- Joins a 32 x 1.5 mm pipe to a screwed-on valve body: four times at the rear panel of a cooling unit and twice on a pump header. 3,000 a year.
- Datum: the face on which the valve body lands; plus is into that body, mm.
- Valve body: landing face out to 41 across; counterbore 37 across and 3 deep for an O-ring 33 x 2; then M36 x 1.5 up to +17.
- A spring guide, a disc 32 across and 2 thick, lies from +12 to +14 and is pushed toward minus with up to 30 N.
- Panel plate: 3 thick, hole 42.2, from -4.5 to -1.5; the stub is welded into it. Thin panel in front of it: 1.5 thick, hole 42.6, from -1.5 to 0.
- The pipe starts at -32. On the header (48.3 across, hole 32) the axis lies at -47.
- Pressure 10 bar; flow up to 112 l/min.

It has to be weldable at one end and exact at the other, so it is turned from 316 bar and pickled after welding.

The tail copies the pipe's 29 mm bore for an even butt weld, and is turned to 31.8 mm outside. Its 19 mm of straight length also reaches 9 mm into the header and still leaves room for the torch. The header's hole is 32 mm, so a tail of the pipe's full 32 mm would have no play in it; 31.8 mm leaves 0.2 mm. Against the pipe this makes a step of 0.1 mm all round, which the butt weld covers.

A 42 mm collar, 8 mm long, fills the hole in the plate and gives the valve body a solid metal face to tighten against. The thin panel in front carries none of that load. The collar is welded to the plate from behind, where it stands 3.5 mm proud; a bead in front would hold the thin panel off.

Ahead of the collar a 33.8 mm neck forms the inner wall of the O-ring's space. The gap to the counterbore is 1.6 mm, so the 2 mm cord is squeezed by 20 %. The thread follows with 10 mm of full form, over six turns. At 10 bar the body pulls with 1,075 N; the neck's 237 mm² sees 4.5 MPa.

A recess of 32.3 mm, 2 mm deep, in the nose holds the spring guide without a fastener.

CAD program (OpenSCAD, mm):

```openscad
// Port stub.

$fn = 96;

port_thread = [36, 1.5];
port_seal = [37, 3];
stub_d = 42;
stub_nose = 14;
stub_shoulder = 8;
stub_l = 32;
stub_neck_d = 33.8;
spider_d = 32;
spider_t = 2;
pipe_d = 32;
pipe_wall = 1.5;
bore = pipe_d - 2 * pipe_wall;
tail_d = pipe_d - 0.2;  // play in the header's hole

stub_section = [
    [tail_d / 2, -stub_l],
    [tail_d / 2, -stub_shoulder - (stub_d - tail_d) / 2],
    [stub_d / 2, -stub_shoulder],
    [stub_d / 2, 0],
    [stub_neck_d / 2, 0],
    [stub_neck_d / 2, port_seal[1]],
    [port_thread[0] / 2, port_seal[1]],
    [port_thread[0] / 2, stub_nose - 1],
    [port_thread[0] / 2 - 1, stub_nose],
    [spider_d / 2 + 0.15, stub_nose],
    [spider_d / 2 + 0.15, stub_nose - spider_t],
    [bore / 2, stub_nose - spider_t],
    [bore / 2, -stub_l],
];

rotate_extrude()
    polygon(stub_section);
```
